This panel closes the rear bay of a spraying drone's hub and carries the pilot's controls. It stands between two horizontal plates, each 2.5 mm thick and 42 mm apart. Each plate has two round-ended slots, 17.2 x 2.7 mm, centred 30 mm either side of the middle. Metal brackets leave 123 mm between them for its length.

Positions are from the middle of the lower edge, seen from outside, right and up:
- two M12 push buttons at (±42, 20.5)
- a 12 mm grommet hole for the pump's cable at (-25, 30.5)
- a stick-on status light, 32 x 18 mm, centred at (0, 32.5), with its wire behind it
- the M3 screw of a hose tee at (10, 5)

It meets spray, washing and a thumb's push. We need 150 a year.

The panel only has to fill an opening and hold light fittings, so a flat piece is enough. I rout it from 2.5 mm phenolic laminate, which slides into the 2.7 mm slots and doesn't conduct behind the buttons.

The body is 122 x 42 mm, which leaves about 0.5 mm at each end. Four tabs, 14 mm wide, stand 2.3 mm proud and so end 0.2 mm short of the far faces of the 2.5 mm plates. The plates then trap the panel without any screws. A router can't cut a sharp inner corner, so a 3 mm round relief beside each tab lets the shoulders sit flat on the plates.

The buttons get 12.2 mm holes, the cable grommet 12, the light's wire 5 and the tee's screw 3.4. The light covers its own wire hole, and clears the grommet's 14 mm rim by 2 mm.

The model, in OpenSCAD:

```openscad
// Rear panel.

$fn = 96;

PLATE = 2.5;
HUB_Z = 353;
HUB_GAP = 42;
FLOOR_Z = HUB_Z + PLATE;
PANEL_LENGTH = 122;

// tabs and slots
TAB_AT = 30;
TAB_WIDTH = 14;
TAB_HEIGHT = 2.3;
TAB_RELIEF = 3;

BUTTON_HOLE = 12.2;
BUTTON_AT = 42;
BUTTON_Z = 376;
LOOM_HOLE = 12;
LOOM_AT = 25;
LOOM_Z = 386;
LIGHT_HOLE = 5;
LIGHT_Z = 388;
TEE_Z = 370;
TEE_EYE = [10, -9.5];
CLEAR_M3 = 3.4;

// x, z, diameter
holes = [
    [BUTTON_AT, BUTTON_Z, BUTTON_HOLE],
    [-BUTTON_AT, BUTTON_Z, BUTTON_HOLE],
    [-LOOM_AT, LOOM_Z, LOOM_HOLE],
    [0, LIGHT_Z, LIGHT_HOLE],
    [TEE_EYE[0], TEE_Z + TEE_EYE[1], CLEAR_M3]
];

tabs = [for (x = [-TAB_AT, TAB_AT], y = [0, HUB_GAP]) [x, y]];

module panel() {
    linear_extrude(PLATE)
        difference() {
            union() {
                translate([-PANEL_LENGTH / 2, 0])
                    square([PANEL_LENGTH, HUB_GAP]);
                for (tab = tabs)
                    translate(tab)
                        square([TAB_WIDTH, 2 * TAB_HEIGHT], center = true);
            }
            for (tab = tabs, side = [-1, 1])
                translate(tab + [side * (TAB_WIDTH + TAB_RELIEF) / 2, 0])
                    circle(d = TAB_RELIEF);
            for (hole = holes)
                translate([hole[0], hole[1] - FLOOR_Z])
                    circle(d = hole[2]);
        }
}

panel();
```
